Behind the front of a desktop printer, this housing holds a touch panel and hangs from the frame's left wall alone. From the middle of its front (x right, y back, z up), the panel fills x -35.7 to 31.5, z -52.5 to 53 and y 0 to 4 mm, its electronics reach y 22, and its lead leaves downward at x 14; a front plate is held by M4 screws at (-38.5, ±57), (36, ±57) and (36, 0). The wall stands at x -63 with M4 screws at y 26.5, z -60 and -17, and the frame's opening ends at x -44.5 and z 64. A finger may push with 20 N anywhere on the view, as far as x 30.5; 150 a year are wanted, without moulds.

A 20 N push at the view's far edge acts 93.5 mm from the wall, which makes 1.9 N m. The mounting lug is 17 mm deep and bears on its rear edge, 11 mm behind the screws, so each of the two M4 inserts is pulled with about 85 N.

Printed ABS suits a deep box with a side lug and no mould. Without the lug it is 87 x 127 x 37.5 mm, with 2.5 mm walls. It prints on its back with the open side up, and the lug is flush with the back, so it starts on the print bed too. The lead's opening has a pointed roof for the same reason: it needs no support.

The panel lies in a recess with 0.4 mm of play. Four ribs end 2 mm behind it and carry foam pads that press it forward. Four more stop 0.4 mm behind it and take the finger's push before the foam is crushed.

The model, in build123d:

```python
"""Screen housing."""

import math
from build123d import *

INSERT_DEEP = 6.5  # hole for a heat-set insert of the slim series (M3 x 4 in 4.0, M4 x 6 in 5.0) and the screw's tip
HALF_W = 193
T = 2.5
WALL_X = HALF_W - T
SCREEN_X = -127.5
BEZEL_W = 87
BEZEL_H = 127
BEZEL_R = 7
PANEL, PANEL_T, PANEL_PLAY = (-35.7, 31.5, -52.5, 53), 4, 0.4  # a 4.3 inch module, 67.2 x 105.5
FOAM_X, FOAM_Z, FOAM_SIZE, FOAM_SQUEEZED = 27, 49.5, (6, 5, 3), 2  # pads that press the panel against the bezel
BEZEL_SCREWS = [(-38.5, 57), (36, 57), (36, 0), (-38.5, -57), (36, -57)]
HOUSING_D, HOUSING_WALL, LUG_Y, LUG_Z, SCREEN_CABLE_X = 37.5, 2.5, 26.5, (-60, -17), 14
RIGHT, BACK, UP = Vector(1, 0, 0), Vector(0, 1, 0), Vector(0, 0, 1)
LEFT = -RIGHT
FRONT = -BACK
CUT = Mode.SUBTRACT
BELOW = (Align.CENTER, Align.CENTER, Align.MAX)


def seats(way, *points):
    """Places on a face, their z axes pointing out of it."""
    return [Location(Plane(point, z_dir=way)) for point in points]


def rect(a0, a1, b0, b1, r=0):
    return [(a0, b0, r), (a1, b0, r), (a1, b1, r), (a0, b1, r)]


def centred(a, b, width, height, r=0):
    return rect(a - width / 2, a + width / 2, b - height / 2, b + height / 2, r)


def outline(corners, plane=Plane.XY):
    """A sketch from corners (a, b), or (a, b, radius) where they are rounded."""
    with BuildSketch(plane) as sketch:
        Polygon(*[corner[:2] for corner in corners], align=None)
        for a, b, *radius in corners:
            if any(radius):
                fillet(sketch.vertices().sort_by_distance((a, b, 0))[0], radius[0])
    return sketch.sketch


def prism(axis, start, end, corners, mode=Mode.ADD):
    """Extrudes an outline along x (drawn in y, z), y (drawn in x, z) or z (drawn in x, y)."""
    plane, way = {"x": (Plane.YZ.offset(start), RIGHT), "y": (Plane.XZ.offset(-start), BACK), "z": (Plane.XY.offset(start), UP)}[axis]
    extrude(outline(corners, plane), amount=end - start, dir=way, mode=mode)


def block(x0, x1, y0, y1, z0, z1, mode=Mode.ADD):
    with Locations(((x0 + x1) / 2, (y0 + y1) / 2, (z0 + z1) / 2)):
        Box(abs(x1 - x0), abs(y1 - y0), abs(z1 - z0), mode=mode)


def holes(places, d, depth, mouth=0):
    """Holes into a face, with a 90 degree countersink or lead-in if the mouth is wider."""
    with Locations(*places):
        Cylinder(d / 2, depth, align=BELOW, mode=CUT)
        if mouth:
            Cone(d / 2, mouth / 2, (mouth - d) / 2, align=BELOW, mode=CUT)


def insert_holes(places, depth=INSERT_DEEP, thread=3):
    holes(places, thread + 1, depth)


BEZEL_SEATS = seats(FRONT, *[(x, 0, z) for x, z in BEZEL_SCREWS])
LUG_SEATS = seats(LEFT, *[(-WALL_X - SCREEN_X, LUG_Y, z) for z in LUG_Z])

wall, lug = HOUSING_WALL, -WALL_X - SCREEN_X
with BuildPart() as housing:
    prism("y", 0, HOUSING_D, centred(0, 0, BEZEL_W, BEZEL_H, BEZEL_R))
    prism("y", 0, HOUSING_D - wall, centred(0, 0, BEZEL_W - 2 * wall, BEZEL_H - 2 * wall, BEZEL_R - wall), CUT)
    for x, z in BEZEL_SCREWS:
        prism("y", 0, HOUSING_D, centred(x + math.copysign(0.5, x), z, 8.5, 9.5, 3.5))
    block(PANEL[1] - 2, BEZEL_W / 2 - wall, 0, HOUSING_D, -4, 4)  # the middle boss is thicker behind the panel
    for x in (-FOAM_X, FOAM_X):  # these ribs carry the foam pads
        for way in (-1, 1):
            block(x - FOAM_SIZE[0] / 2, x + FOAM_SIZE[0] / 2, PANEL_T + FOAM_SQUEEZED, HOUSING_D, way * (FOAM_Z - FOAM_SIZE[1] / 2), way * (BEZEL_H / 2 - wall))
            block(x - 1.5, x + 1.5, 0, HOUSING_D, way * PANEL[3], way * (BEZEL_H / 2 - wall))
    for z in (-30, 30):  # and these take a finger's push
        block(wall - BEZEL_W / 2, PANEL[0] + 3, 0, HOUSING_D, z - 1.5, z + 1.5)
        block(PANEL[1] - 3, BEZEL_W / 2 - wall, 0, HOUSING_D, z - 1.5, z + 1.5)
    prism("y", 0, PANEL_T + PANEL_PLAY, rect(*[edge + math.copysign(PANEL_PLAY, edge) for edge in PANEL]), CUT)
    prism("y", LUG_Y - 6, HOUSING_D, [(lug, LUG_Z[0] - 5), (lug + 10, LUG_Z[0] - 5), (wall - BEZEL_W / 2, LUG_Z[0] + 5),
                                      (wall - BEZEL_W / 2, LUG_Z[1] + 6), (lug, LUG_Z[1] + 6)])
    insert_holes(BEZEL_SEATS + LUG_SEATS, 7.5, 4)
    prism("z", -BEZEL_H / 2, wall - BEZEL_H / 2, [(SCREEN_CABLE_X + x, y) for x, y in ((-8, 26), (8, 26), (8, 17), (0, 9), (-8, 17))], CUT)  # the cable's way out

result = housing.part
```
